A brushless motor drives its gearbox through a worm on the end of its shaft, at 12,000 rpm both ways, and this worm must hold the load when the power is off. Distances run from the front bearing's face toward the gearbox. The shaft's nose is 2.52 mm across and ends at 5.7 mm; the bearing's inner ring is 4.3 mm outside. The first 2.5 mm lies in a 5 mm hole. The wheel is bronze, has 26 teeth, module 0.4 and 20 degrees, is 4 mm wide, and has its axis at 10.2 mm along and 8.45 mm to the side. Cast parts set those centres, which may close by up to 0.15 mm. The motor is fitted with the worm in place, through a 7.6 mm hole, and another gear's teeth pass at 13.5 mm. Thrust reaches 35 N. Make 50,000 a year.

Holding without power needs a shallow thread: one start on a 6.4 mm pitch diameter gives atan(0.4/6.4) = 3.6 degrees, which locks down to a friction of about 0.06. The outside is 7 mm, which passes the 7.6 mm hole.

The worm is turned from 16MnCr5, with bore and thread cut in one chucking so that they run true. The thread is case hardened and polished for the bronze. The hub stays soft, because it is pressed on the shaft and a hard, thin sleeve could crack.

The hub is 4.2 mm across, so it clears the 5 mm hole and seats on the inner ring alone. Its 2.5 mm bore is 6 mm deep. The thread is 6.5 mm long, with 1 mm chamfers that remove its feather edges. It is cut thin, for 0.12 mm of backlash at nominal centres; a 0.15 mm error takes 0.11 mm of that, so the flanks stay free. The crests need room too: at the usual 7.2 mm outside and 5.4 mm at the root, worm and wheel would have only 0.15 mm between crest and root, so the same error would bring them into contact and could jam the mesh. The thread is therefore 7 mm outside and 5.2 mm at the root, on the same flanks, which leaves 0.1 mm there at worst.

CAD program (CadQuery, mm):

```python
"""Worm. One start, right-hand; z = 0 is its tip, and z = 13 the front bearing's face."""

import cadquery as cq
from math import pi, radians, sqrt, tan

MOTOR_FACE = 31
PRESSURE_ANGLE, SHIFT = 20, 0.4  # the pinions are shifted out; only the output gear is shifted in
WORM_MODULE, WORM_PITCH_D, WHEEL_TEETH = 0.4, 6.4, 26
FIRST_MODULE, WHEEL_PINION_TEETH, FIRST_TEETH = 0.5, 11, 22
SECOND_MODULE, FIRST_PINION_TEETH, SECOND_TEETH = 0.6, 10, 25
OUTPUT_MODULE, LAST_PINION_TEETH, OUTPUT_TEETH = 0.8, 10, 26
WORM_LEAD = pi * WORM_MODULE
WORM_D, WORM_ROOT_D = WORM_PITCH_D + 1.5 * WORM_MODULE, WORM_PITCH_D - 3 * WORM_MODULE  # a low crest and a deep root, which stay clear of the wheel when the centres close by 0.15
WORM_ROOT_GAP, WORM_PLAY = 0.277, 0.05  # the thread is cut thin, for the backlash that the cast pilot hole asks for
MOTOR_X = -2.5
WORM_CENTRES = (WORM_PITCH_D + WORM_MODULE * WHEEL_TEETH) / 2 + WORM_PLAY
FIRST_CENTRES = FIRST_MODULE * ((WHEEL_PINION_TEETH + FIRST_TEETH) / 2 + SHIFT)
SECOND_CENTRES = SECOND_MODULE * ((FIRST_PINION_TEETH + SECOND_TEETH) / 2 + SHIFT)
OUTPUT_CENTRES = OUTPUT_MODULE * (LAST_PINION_TEETH + OUTPUT_TEETH) / 2
PAD_Y = sqrt(OUTPUT_CENTRES**2 - (SECOND_CENTRES / 2) ** 2)
FIRST_AT = (SECOND_CENTRES / 2, PAD_Y)
WHEEL_X = MOTOR_X + WORM_CENTRES
WHEEL_AT = (WHEEL_X, PAD_Y + sqrt(FIRST_CENTRES**2 - (FIRST_AT[0] - WHEEL_X) ** 2))
REAM_STOCK = 0.2
REAM_RUN_OUT = 0.6
FRONT_BEARING_Z = 1
NOSE_D = 2.5
WORM_Z, WORM_THREAD_L, WORM_HUB_D = -12, 6.5, 4.2  # the tip, from the motor's mounting face; the hub stops on the front bearing's inner ring
WORM_L, WORM_BORE_L, WORM_LEAD_IN = FRONT_BEARING_Z - WORM_Z, 6, 0.2


def slope(angle):
    return tan(radians(angle))


def turned(*corners):
    """A half section for revolving about Z, from (diameter, z) corners."""
    return cq.Workplane("XZ").polyline([(d / 2, z) for d, z in corners]).close()


def drilled(d, top, depth):
    """The corners that end a hole's section in a 118 degree drill point."""
    return [(d, top - depth), (0, top - depth - d / 2 / slope(59))]


WORM_MESH_Z = WHEEL_AT[1] - MOTOR_FACE - WORM_Z  # a groove faces +X here
WORM_CHAMFER = 1  # to below the root at both ends, so that the thread has no feather edge

over = WORM_D / 2 + 0.1
flare = WORM_ROOT_GAP / 2 + (over - WORM_ROOT_D / 2) * slope(PRESSURE_ANGLE)
path = cq.Wire.makeHelix(WORM_LEAD, WORM_LEAD, WORM_PITCH_D / 2)
groove = turned(
    (WORM_ROOT_D, -WORM_ROOT_GAP / 2), (2 * over, -flare), (2 * over, flare), (WORM_ROOT_D, WORM_ROOT_GAP / 2)
).sweep(path, isFrenet=True)

worm = turned(
    (0, 0), (WORM_D - 2 * WORM_CHAMFER, 0), (WORM_D, WORM_CHAMFER),
    (WORM_D, WORM_THREAD_L - WORM_CHAMFER), (WORM_D - 2 * WORM_CHAMFER, WORM_THREAD_L),
    (WORM_HUB_D, WORM_THREAD_L), (WORM_HUB_D, WORM_L), (0, WORM_L),
).revolve(360, (0, 0, 0), (0, 1, 0))
for turn in range(-3, 4):
    worm = worm.cut(groove.translate((0, 0, WORM_MESH_Z + turn * WORM_LEAD)))

floor, pilot = WORM_L - WORM_BORE_L, NOSE_D - REAM_STOCK
bore = turned(
    (0, WORM_L), (NOSE_D + 2 * WORM_LEAD_IN, WORM_L), (NOSE_D, WORM_L - WORM_LEAD_IN),
    (NOSE_D, floor), (pilot, floor), *drilled(pilot, floor, REAM_RUN_OUT),
).revolve(360, (0, 0, 0), (0, 1, 0))

result = worm.cut(bore)
```
